Drive wheel for a drawing robot that measures its path by counting motor steps, so any slack on the shaft shows in the drawing. Datum: middle of the tyre, outward positive, mm.
- Shaft: 5 across with two flats 3 apart, flats from −1.5 to the tip at 4.5. The motor's face is at −5.5.
- Rubber tyre: outside 50, width 5, relaxed bore radius 22.4, with an inner groove 1.2 wide and 1 deep at its middle.
- A fixed rib at 6.5 faces the shaft's end and can stop the wheel from working off.
- Load 3 N, torque up to 30 mN m.
- Table and paper indoors.
- 80,000 a year.

Slack is the enemy, so the bore copies the shaft's flats and is 0.05 mm tight, with a lead-in for pressing on. The lead-in is a 45° cone that narrows from 5.4 mm across to 2.9. If it stopped at 4.6, it would bevel only the bore's round sides: the flat sides, 2.95 mm apart, would start at a square step, where the 3 mm shaft can shave off the grip. Of the 6 mm of flats, the bore grips 4.8 mm along their middle and 5.8 mm at their corners, where the torque bears. The hub runs on to 6 mm, half a millimetre from the fixed rib, so the wheel can't creep off.

The rim's radius is 22.8 mm, which stretches the tyre by 0.4. A rib 1.2 mm wide and 1 mm high fits the tyre's groove and keeps it from walking sideways.

With only 3 N to carry, a disc 1.4 mm thick joins hub and rim, and five 13.3 mm holes lighten it. ABS moulded along the axle suits this: the mould parts at the rib, where the tyre hides the line and the gate.

The part in CadQuery (millimetres):

```python
"""Wheel."""

import cadquery as cq

THIN = 1.1
GAP = 0.2
TRACK = 96
TYRE_W = 5
RIM_R = 22.8
HUB_END = 54
SHAFT_D, SHAFT_FLATS, SHAFT_L, FLATS_L = 5, 3, 10, 6
MOTOR_FACE = 42.5


def turned(points):
    """A polygon of (radius, z) revolved about z."""
    return cq.Workplane("XZ").polyline(points).close().revolve(360, (0, 0, 0), (0, 1, 0))


def flatted_bore(start, end):
    """The seat on the stepper's 5 mm shaft with its flats, 0.05 tight, with a lead-in on round and flat sides."""
    length = end - start
    plane = cq.Workplane("XY", origin=(0, 0, start))
    flats = plane.rect(SHAFT_D, SHAFT_FLATS - 0.05).extrude(length)
    seat = plane.circle((SHAFT_D - 0.05) / 2).extrude(length).intersect(flats)
    tip = (SHAFT_FLATS - 0.1) / 2
    lead_in = cq.Solid.makeCone(tip + 1.25, tip, 1.25, pnt=cq.Vector(0, 0, start))  # narrows to less than the flats, so that they start at a bevel too
    return seat.union(cq.Workplane(obj=lead_in))


def make_wheel():
    """About its axis, z outward from the middle of the tyre.."""
    half, foot, hub = TYRE_W / 2 - GAP, MOTOR_FACE + SHAFT_L - FLATS_L - TRACK / 2, HUB_END - TRACK / 2
    wheel = turned([(0, foot), (4.2, foot), (4.3, -0.7), (RIM_R - THIN, -0.7), (RIM_R - THIN, -half), (RIM_R, -half), (RIM_R, -0.6), (RIM_R + 1, -0.6),
                    (RIM_R + 1, 0.6), (RIM_R, 0.6), (RIM_R, half), (RIM_R - THIN, half), (RIM_R - THIN, 0.7), (4.3, 0.7), (4.2, hub), (0, hub)])
    holes = cq.Workplane("XY").polarArray(13, 0, 360, 5).circle(13.3 / 2).extrude(half, both=True)
    return wheel.cut(holes).cut(flatted_bore(foot, hub))


result = make_wheel()
```
